One upright piece holds a trailer's controls on two steel posts. Positions are (across, height) in mm, from the control box's centreline and the road. The posts have M8 threads at (-38, 1016), (197, 1050) and (197, 1118). The box, 305 x 406, is centred at (0, 1247), with M8 screws at ±120 and ±170 from there; M6 screws for relays pass through it at ±88, heights 1152 and 1372. Its cables need a 50 mm grommet hole at (60, 1097). An 11 kg valve block, 215 x 205, is centred at (68, 880), with M8 bolts at (3, 835) and (133, 835); two 17 mm hoses leave its back at (100, 872) and (120, 872). A 72 mm square key switch at (-232, 1270) takes M6 screws from behind, 25 mm each side. All that weighs 24 kg. Outdoors; 150 a year.

Everything sits in one plane, so a flat plate is enough. It is laser-cut from 8 mm S235. That thickness lets box, relays and valve block screw straight into tapped holes, six turns for M8, so nobody has to hold nuts behind a closed box. The holes for the posts and the key switch are clear, because their threads are in the neighbours.

The outline follows the units: a broad foot behind the valve block, a tall part behind the box and a tab for the key switch. A 56 x 30 mm slot passes both hoses.

Most of the box stands above the highest post bolt. Under 3 g road shocks its share, about 19 kg with the plate, bends the section at the grommet hole with 560 N x 173 mm / 3,690 mm³ = 26 MPa. Threads are masked for painting.

CAD program (CadQuery, mm):

```python
"""Control mount."""

import cadquery as cq

CLEAR = {6: 6.6, 8: 9, 10: 11, 12: 13.5, 16: 17.5}
MOUNT_T = 8
POST_US = (-38, 197)
MOUNT_HOLES = [(POST_US[0], 1016), (POST_US[1], 1050), (POST_US[1], 1118)]
BOX_Z = 1247
BOX_HOLES = [(u, v) for u in (-120, 120) for v in (-170, 170)]
GROMMET_AT, GROMMET_D = (60, -150), 50
RELAY_US = (88, -88)
RELAY_V = 15
RELAY_BOLTS = (-110, 110)
RELAY_HOLES = [(u, RELAY_V + v) for u in RELAY_US for v in RELAY_BOLTS]
KEY_AT = (-232, 1270)
MANIFOLD_AT = (68, 880)
MANIFOLD_HOLES = [(-65, -45), (65, -45)]


u, v = MANIFOLD_AT
outline = [(u - 126, v - 112), (u + 160, v - 112), (u + 160, 1145), (168, 1145), (168, 1480), (-168, 1480), (-168, 1330), (-290, 1330), (-290, 1125), (-168, 1125), (-168, 1030), (u - 126, 1030)]

result = (
    cq.Workplane("XY", origin=(0, 0, -MOUNT_T))
    .polyline(outline)
    .close()
    .extrude(MOUNT_T)
    .edges("|Z")
    .fillet(6)
    .faces(">Z")
    .workplane(origin=(0, 0, 0))
    .pushPoints([(a, b + BOX_Z) for a, b in BOX_HOLES])
    .hole(8)
    .pushPoints([(a, b + BOX_Z) for a, b in RELAY_HOLES])
    .hole(6)
    .pushPoints([(a + u, b + v) for a, b in MANIFOLD_HOLES])
    .hole(8)
    .pushPoints([(KEY_AT[0] + a, KEY_AT[1]) for a in (-25, 25)])
    .hole(CLEAR[6])
    .pushPoints(MOUNT_HOLES)
    .hole(CLEAR[8])
    .pushPoints([(GROMMET_AT[0], GROMMET_AT[1] + BOX_Z)])
    .hole(GROMMET_D)
    .pushPoints([(110, v - 8)])
    .slot2D(56, 30)
    .cutBlind(-MOUNT_T)
)
```
